- Needed: 3,000 a year of the roof for a wall-mounted outdoor switch box, rainproof to Type 3R, -30 to 40 °C.
- Heights are from the cover's lower edge, depths forward from the rear wall's outer face.
- Body: 1.5 mm 5052 aluminium, 338 mm wide. Its two top flanges lie at 757.5 mm, with recesses 6.5 mm across and 0.7 mm deep, 158 mm either side of the middle, at depths 32, 82 and 132 mm.
- House wall: 3.5 mm behind the rear wall. Mounting pads fill that gap up to 739 mm.
- Cover: 343 mm wide, top edge at 756 mm, front face at depth 160.5 mm. To come off, its foot swings out 8 degrees about the top edge, then it drops.
- Inner guard: held at the top by two 5 mm pins that hang from the roof, 122 mm either side, at depth 122.5 mm.
- The installer's hands meet the lower edges.

Rain must not get over the cover's top edge or into the seam at the rear wall, so the roof is a tray with a lip on all four sides. It is 354 x 170 mm, laser cut and bent from 1.5 mm 5052 aluminium, the body's own alloy, to which it is spot welded at six dimples 0.7 mm deep. The guard's two pins are not in the model: they are separate aluminium pins, 5 x 12 mm, stud welded to the roof's underside, and so need no holes that could leak.

The lips reach down to 744 mm and overlap the cover by 12 mm. The front lip stands 5 mm ahead of the cover. Tilting the cover by 8 degrees takes 12 x tan 8° = 1.7 mm of that at the lip's edge, so it still swings free. The rear lip hangs in the 3.5 mm gap at the house wall, 1.5 mm from the body, and ends 5 mm above the mounting pads.

The side lips run past the ends of the front and rear lips with a 0.3 mm joint. That closes the corners below the bends without welding them. At the top of each corner the bends' relief, 3.3 mm square, stays open. It begins 173.7 mm from the middle, so rain that enters there falls 2.2 mm outside the cover's side and 4.7 mm outside the body's. The lower edges are broken 0.3 mm before powder coating.

The model, in build123d:

```python
"""Hood. A tray with four lips; the side lips run on to close the corners, but for a relief at the bends."""

from build123d import *

HEIGHT = 759
HOOD_W = 354
COVER_W = 343
SHEET, BEND_R = 1.5, 1.5
BEND_OUT = SHEET + BEND_R
EDGE_BREAK = 0.3  # on the cut edges that a hand meets
COVER_PLAY = 1
BODY_W = COVER_W - 2 * (SHEET + COVER_PLAY)
ROOF_Z = HEIGHT - SHEET
SPOT_X = BODY_W / 2 - 11
SPOT_YS = (-32, -82, -132)
SPOT_D = 6
SPOT_H = 0.7
SPOTS = [(side * SPOT_X, y) for side in (-1, 1) for y in SPOT_YS]
HOOD_Y, HOOD_LIP = (-167, 3), 15
HOOD_GAP = 0.3  # the corners are left open, not welded shut


def rect(x0, x1, y0, y1, r=0):
    with BuildSketch() as sketch:
        with Locations(((x0 + x1) / 2, (y0 + y1) / 2)):
            Rectangle(abs(x1 - x0), abs(y1 - y0))
        if r:
            fillet(sketch.vertices(), r)
    return sketch.sketch


def rects(w, h, places=((0, 0),), r=0):
    with BuildSketch() as sketch:
        for x, y in places:
            add(rect(x - w / 2, x + w / 2, y - h / 2, y + h / 2, r))
    return sketch.sketch


def discs(d, places=((0, 0),)):
    with BuildSketch() as sketch:
        with Locations(*places):
            Circle(d / 2)
    return sketch.sketch


def outline(*corners):
    """A polygon through (x, y), or (x, y, radius) where the corner is rounded."""
    if sum(a[0] * b[1] - a[1] * b[0] for a, b in zip(corners, corners[1:] + corners[:1])) < 0:
        corners = corners[::-1]
    with BuildSketch() as sketch:
        Polygon(*[corner[:2] for corner in corners], align=None)
        for x, y, radius in (corner for corner in corners if len(corner) == 3):
            fillet(sketch.vertices().sort_by_distance((x, y, 0))[0], radius)
    return sketch.sketch


def folded(middle, t=SHEET, r=BEND_R):
    """The section of a sheet of thickness t that is bent along a middle line, with the inside radius r."""
    points = [Vector(p) for p in middle]
    ways = [(b - a).normalized() for a, b in zip(points, points[1:])]
    sides = []
    for side in (1, -1):
        corners = []
        for point, before, after in zip(points, ways[:1] + ways, ways + ways[-1:]):
            corner = point + Vector(0, 0, side).cross(before + after) * (t / 2 / (1 + before.dot(after)))
            turn = side * before.cross(after).Z
            corners.append((corner.X, corner.Y, r if turn > 0 else r + t) if abs(turn) > 1e-6 else (corner.X, corner.Y))
        sides += corners[::side]
    return outline(*sides)


def pad(sketch, start, end, along="z", draft=0, mode=Mode.ADD):
    """Extrudes a sketch from start to end, narrowing by the draft. Along x the sketch is (y, z), along y it is (x, z)."""
    plane, way = {"x": (Plane.YZ, 1), "y": (Plane.XZ, -1), "z": (Plane.XY, 1)}[along]
    with BuildPart() as feature:
        extrude(sketch, amount=abs(end - start), dir=(0, 0, 1), taper=draft)
        if way * (end - start) < 0:
            mirror(about=Plane.XY, mode=Mode.REPLACE)
    add(plane.offset(way * start).location * feature.part, mode=mode)


def pocket(sketch, start, end, along="z", draft=0):
    pad(sketch, start, end, along, draft, Mode.SUBTRACT)


def sharp_edges(builder, where=lambda edge: True, inside=False):
    """The outside corners of what is built so far, or its inside corners."""
    solid, corners = builder.part, []
    faces = [(face, face.edges()) for face in solid.faces()]
    for edge in filter(where, solid.edges()):
        middle = edge.position_at(0.5)
        normals = [face.normal_at(middle) for face, edges in faces if edge in edges]
        if len(normals) == 2 and normals[0].dot(normals[1]) < 0.95 and solid.is_inside(middle + (normals[0] - normals[1]) * 0.05) == inside:
            corners.append(edge)
    return corners


def break_edges(builder, where=lambda edge: True):
    """Chamfers the cut edges of a sheet on both of its faces."""
    chamfer([edge for edge in sharp_edges(builder, where) if edge.length > 1.1 * SHEET], EDGE_BREAK)


(front, rear), t = HOOD_Y, SHEET / 2
x, top, edge, relief = HOOD_W / 2, HEIGHT - t, HEIGHT - HOOD_LIP, BEND_OUT + HOOD_GAP
with BuildPart() as hood:
    pad(folded([(t - x, edge), (t - x, top), (x - t, top), (x - t, edge)]), front + relief, rear - relief, "y")
    pad(folded([(front + t, edge), (front + t, top), (rear - t, top), (rear - t, edge)]), relief - x, x - relief, "x")
    for side in (-1, 1):
        pad(rect(side * x, side * (x - SHEET), front, rear), edge, HEIGHT - relief)
    pad(rects(HOOD_W - 2 * (SHEET + HOOD_GAP), SHEET, [(0, front + t), (0, rear - t)]), edge, HEIGHT - relief)
    break_edges(hood, lambda cut: cut.center().Z < edge + t or abs(cut.center().X) > x - t and cut.length > HOOD_LIP / 2)
    pad(discs(SPOT_D, SPOTS), ROOF_Z, ROOF_Z - SPOT_H)
    pocket(discs(SPOT_D, SPOTS), HEIGHT, HEIGHT - SPOT_H)

result = hood.part
```
